A 56 g quadcopter needs 400,000 propellers a year that turn clockwise seen from above. Each fits a plain 0.8 mm motor shaft that stands 4.3 mm out of the motor's cap, and runs in a round guard of 46 mm bore, flared to 56 mm at its top, that reaches from 1.5 mm below the cap's top to 5.7 mm above it. It must lift 14 g in hover near 30,500 rpm with no more than 0.6 mN m, and about 25 g at 40,500 rpm and 1.0 mN m, survive touching furniture, and come off with a thin fork.

With no flat or thread on the shaft, grip alone has to carry 1.0 mN m. The bore is 0.75 ±0.03 mm over 2 mm of length, so the hub stretches by 0.05/0.75 = 7% at the shaft, and by 0.08/0.72 = 11% with the tightest bore. PA6 bears that and a knock; a brittle plastic would split. The loosest bore is 0.02 mm under the shaft. In moist PA6 of 1000 MPa, with 1.5 for the thick hub, it presses with 1000 x 0.02/0.8/1.5 = 17 MPa. If creep takes two thirds of that, a friction of 0.2 still carries 0.2 x 5.6 x (π x 0.8 x 2) x 0.4 = about 2.25 mN m. Below the grip a 0.85 mm guide starts the hub straight.

The hub is 3.9 mm across and 3.7 mm long. Flush with the shaft's end, it leaves 4.3 - 3.7 = 0.6 mm above the cap for the fork.

Two blades make 40 mm across, 3 mm clear of the guard at its narrowest. Their angle falls from 27° at the root to 12° at the tip, because the tip moves faster through the same air. The chord is widest at 8.5 mm radius: 7.2 mm seen from above, 7.7 mm along the blade. Thickness, measured along the shaft, runs from 1.0 to 0.7 mm with 0.25 mm edges, which still fill in the mould.

Two blades and a plain hub come out of a two-part mould that closes along the blade edges.

The part in build123d (millimetres):

```python
"""Propeller CW. z = 0 is the hub's foot, 0.6 mm above the top of the motor's cap."""

import functools
import math
from build123d import *

SHAFT_D = 0.8
HUB_D = 3.9
HUB_L = 3.7
HUB_DIMPLE = 0.2
HUB_TIGHT = 0.05
HUB_GRIP = 2
BLADE = [(1.2, 2.8, 27, 1.0, 2), (3, 4.2, 26, 0.9, 2), (5.5, 6.2, 24, 0.85, 2), (8.5, 7.2, 21, 0.8, 2), (12, 7, 17.5, 0.75, 2.1),
         (15.5, 6, 14.5, 0.72, 2.3), (18.3, 4.9, 12.5, 0.7, 2.5), (19.5, 4, 12, 0.7, 2.6), (20, 2.8, 12, 0.7, 2.6)]
BLADE_EDGE, BLADE_CAMBER = 0.25, 0.05


def tan(degrees):
    return math.tan(math.radians(degrees))


def turned(profile):
    """A solid of revolution about z through (radius, z) points."""
    with BuildPart() as part:
        with BuildSketch(Plane.XZ):
            with BuildLine():
                Polyline(*profile, close=True)
            make_face()
        revolve(axis=Axis.Z)
    return part.part


def blade_points(chord, pitch, height, hand):
    """Trailing edge, middle and leading edge of a blade's camber line."""
    rise = chord / 2 * tan(pitch)
    return Vector(-hand * chord / 2, height - rise), Vector(0, height + BLADE_CAMBER * chord), Vector(hand * chord / 2, height + rise)


@functools.cache
def propeller(hand):
    """hand: 1 turns anticlockwise from above, -1 clockwise."""
    with BuildPart() as blade:
        for radius, chord, pitch, thickness, height in BLADE:
            tail, middle, nose = blade_points(chord, pitch, height, hand)
            edge, belly = Vector(0, BLADE_EDGE / 2), Vector(0, thickness / 2)
            with BuildSketch(Plane.YZ.offset(radius)):
                with BuildLine():
                    ThreePointArc(tail + edge, middle + belly, nose + edge)
                    Line(nose + edge, nose - edge)
                    ThreePointArc(nose - edge, middle - belly, tail - edge)
                    Line(tail - edge, tail + edge)
                make_face()
        loft()
    bore, guide, hub, dimple = (SHAFT_D - HUB_TIGHT) / 2, (SHAFT_D + HUB_TIGHT) / 2, HUB_D / 2, HUB_L - HUB_DIMPLE
    with BuildPart() as part:
        add(turned([(guide + 0.3, 0), (hub - 0.1, 0), (hub, 1.2), (hub, HUB_L - 0.3), (hub - 0.3, HUB_L), (bore + 0.5, HUB_L), (bore + 0.4, dimple), (bore, dimple),
                    (bore, dimple - HUB_GRIP), (guide, dimple - HUB_GRIP - 0.2), (guide, 0.4)]))
        with PolarLocations(0, 2):
            add(blade.part)
    return part.part


result = propeller(-1)
```
